Background: a rotary pump's first stage is swept by two opposed vanes in one slot right across the rotor.
- Slot: 4 mm wide, open across a 41.9 mm rotor.
- Chamber: 52 mm bore, 30 mm long, its centre 5 mm off the rotor's. Each vane therefore slides 10 mm in and out every turn.
- Two coil springs, 2.3 mm outside, push the pair apart. They sit 7 and 23 mm from the rear end of the chamber and work at about 21 to 22 mm length.
- The vane's edge must follow the bore at 3,440 rpm in oil at up to 90 °C, without scoring steel.
- Up to 1 bar acts across the part that stands out.
- 40,000 are needed each year.

Phenolic laminate is light, runs on oiled steel without scoring it and keeps its shape in hot oil. It is milled from sheet to 3.9 x 22 x 29.9 mm, which leaves 0.1 mm of play in the slot and endwise.

With 10 mm out, 12 mm of the 22 stay in the slot to guide the vane. Two vanes take up 44 mm of the bore's shortest chord through the rotor's centre, 51 mm, so they never meet.

The edge is a full round of 1.95 mm radius, because the angle between vane and bore changes through the turn.

Two holes, 2.5 mm across and 7 mm deep, seat the springs from the inner edge. They end inside the guided length, so the section at the slot's mouth is solid. There 1 bar gives 0.1 x 10 x 29.9 x 5 / (29.9 x 3.9² / 6) = 2 MPa.

The model, in CadQuery:

```python
"""First vane."""

import cadquery as cq

STACK = [16, 30, 16, 14, 12]  # drive plate, first stator, middle plate, second stator, end plate
SLOT = 4
VANE_PLAY = 0.1
VANE_H = 22
VANE_T = SLOT - VANE_PLAY
VANE_SPRINGS = {1: (7, 23), 3: (7,)}  # along each stage
SPRING_HOLE, SPRING_SINK = 2.5, 7

k = 1

blade = (
    cq.Workplane("XY", origin=(0, 0, VANE_PLAY / 2))
    .moveTo(-VANE_T / 2, -VANE_H)
    .lineTo(-VANE_T / 2, -VANE_T / 2)
    .threePointArc((0, 0), (VANE_T / 2, -VANE_T / 2))
    .lineTo(VANE_T / 2, -VANE_H)
    .close()
    .extrude(STACK[k] - VANE_PLAY)
)
blade = (
    blade.copyWorkplane(cq.Workplane("XZ", origin=(0, -VANE_H, 0)))
    .pushPoints([(0, z) for z in VANE_SPRINGS[k]])
    .hole(SPRING_HOLE, SPRING_SINK)
)

result = blade
```
